At the front of a robot's forearm a hollow roll shaft runs in a 75 × 105 × 16 mm ball bearing, and this piece links that bearing to the shaft's steel tube (70 mm outside, 60 mm inside), whose end lies 104.5 mm behind the bearing's rear face. On its front sits the wrist's flange, with a 43.96 mm pilot 5 mm long and eight M6 screws on a 60 mm circle; that flange must not press on the bearing. At the tube's end it sees 260 N m of bending, which reverses with every turn, and 185 N m of torque, while cables are drawn through from behind and everything turns within a 90 mm bore; 400 a year.

Reversed bending at the tube's end decides the joint: a butt weld through the whole wall. The tube's section modulus is 15,500 mm³, so the stress swings by 2 × 260,000/15,500 = 34 MPa, and such a weld bears 41 for good. Hence S355, turned from thick tube, with a 30° bevel, a 20 mm spigot that backs the root, and a 2.5 mm step that holds the gap.

The bearing's seat has a light press fit and a shoulder 82 mm in diameter behind it. The stub ends 0.3 mm beyond the bearing, so the wrist's flange clamps on steel alone. Seat, bore and face keep stock, and are ground in line after welding.

The front bore is 44 mm for the pilot and leaves 5 mm of metal inside the M6 threads. Behind it the bore widens to 52 mm, with a ramp 8 mm long so that cables don't catch on the step. They meet another step first, at the spigot's rear end, where the tube's 60 mm bore drops to 52 mm: it is 4 mm high, and a plain 0.5 mm chamfer would leave 3.5 mm of it to catch them. So the bore has a ramp there too, 8 mm long and 3 mm deep, which opens it to 58 mm. That leaves only the spigot's rim, 1 mm high, in the cables' way, and 12 mm of the spigot whole behind the weld's root.

CAD program (CadQuery, mm):

```python
"""Shaft stub. z runs forward along the roll axis: the steel tube ends at 1090, and the bearing's rear face lies at 1194.5. TUBE_END is the end of the forearm's outer tube."""

import math
import cadquery as cq

TIGHT = 0.012
LEAD_IN = 0.5
PITCH = {6: 1}
NIP = 0.3
TUBE_END = 1189
SHAFT_D, SHAFT_WALL, SHAFT_X = 70, 5, (100, 1090)
WELD_GAP, WELD_LAND, WELD_ANGLE = 2.5, 1, 30  # the tube's butt welds: root gap, root face, bevel of each side
FRONT_BEARING = (75, 105, 16)
BEARING_FLOAT = 1.5

TIP_X = TUBE_END + 4
FRONT_BEARING_X = TIP_X + BEARING_FLOAT
STUB_END = FRONT_BEARING_X + FRONT_BEARING[2] + NIP  # the roll flange bears on the stub alone; the bearing's inner ring is held by its press fit
SHAFT_BORE = SHAFT_D - 2 * SHAFT_WALL
SHAFT_SPIGOT = 20
WELD_ROOT_D, WELD_X = SHAFT_BORE + 2 * WELD_LAND, (SHAFT_X[0] - WELD_GAP, SHAFT_X[1] + WELD_GAP)
END_DEPTH = SHAFT_WALL - WELD_LAND - 0.4
END_BEVEL = (round(END_DEPTH * math.tan(math.radians(WELD_ANGLE)), 1), END_DEPTH)
STUB_STEP = SHAFT_X[1] + 60

start = SHAFT_X[1] - SHAFT_SPIGOT
collar = FRONT_BEARING_X - 18.5
spigot_r = (SHAFT_BORE - 0.2) / 2
root_r = WELD_ROOT_D / 2
shaft_r = SHAFT_D / 2
collar_r = 82 / 2
seat_r = (FRONT_BEARING[0] + TIGHT) / 2
rear_r, front_r = 52 / 2, 44 / 2

# the outer and the inner outline (r, z)
outer = [
    (spigot_r - LEAD_IN, start),
    (spigot_r, start + LEAD_IN),
    (spigot_r, SHAFT_X[1]),
    (root_r - 0.2, SHAFT_X[1]),
    (root_r, SHAFT_X[1] + 0.2),
    (root_r, WELD_X[1]),
    (shaft_r - END_BEVEL[1], WELD_X[1]),
    (shaft_r, WELD_X[1] + END_BEVEL[0]),
    (shaft_r, collar),
    (collar_r - LEAD_IN, collar),
    (collar_r, collar + LEAD_IN),
    (collar_r, FRONT_BEARING_X - LEAD_IN),
    (collar_r - LEAD_IN, FRONT_BEARING_X),
    (seat_r, FRONT_BEARING_X),
    (seat_r, STUB_END - LEAD_IN),
    (seat_r - LEAD_IN, STUB_END),
]
# a ramp for the cables at the spigot's rear end and at the step
inner = [
    (rear_r + 3, start),
    (rear_r, start + 8),
    (rear_r, STUB_STEP),
    (front_r + 3.5, STUB_STEP),
    (front_r, STUB_STEP + 8),
    (front_r, STUB_END - LEAD_IN),
    (front_r + LEAD_IN, STUB_END),
]
stub = cq.Workplane("XZ").polyline(outer + inner[::-1]).close().revolve(360, (0, 0, 0), (0, 1, 0))

# M6 screw holes, 16 deep; a blind hole is drilled deeper than its thread
m, depth = 6, 16
core, deep = m - PITCH[m], depth + 2 * PITCH[m]
screw_hole = (
    cq.Workplane("XZ")
    .polyline([
        (0, -deep - 0.182 * core),
        (core / 2, -deep),
        (core / 2, -depth),
        (m / 2, -depth),
        (m / 2, 0),
        (0, 0),
    ])
    .close()
    .revolve(360, (0, 0, 0), (0, 1, 0))
    .val()
)
STUB_SCREWS = (
    cq.Workplane("XY", origin=(0, 0, STUB_END))
    .polarArray(60 / 2, 0, 360, 8)
    .eachpoint(lambda loc: screw_hole.moved(loc))
)

result = stub.cut(STUB_SCREWS)
```
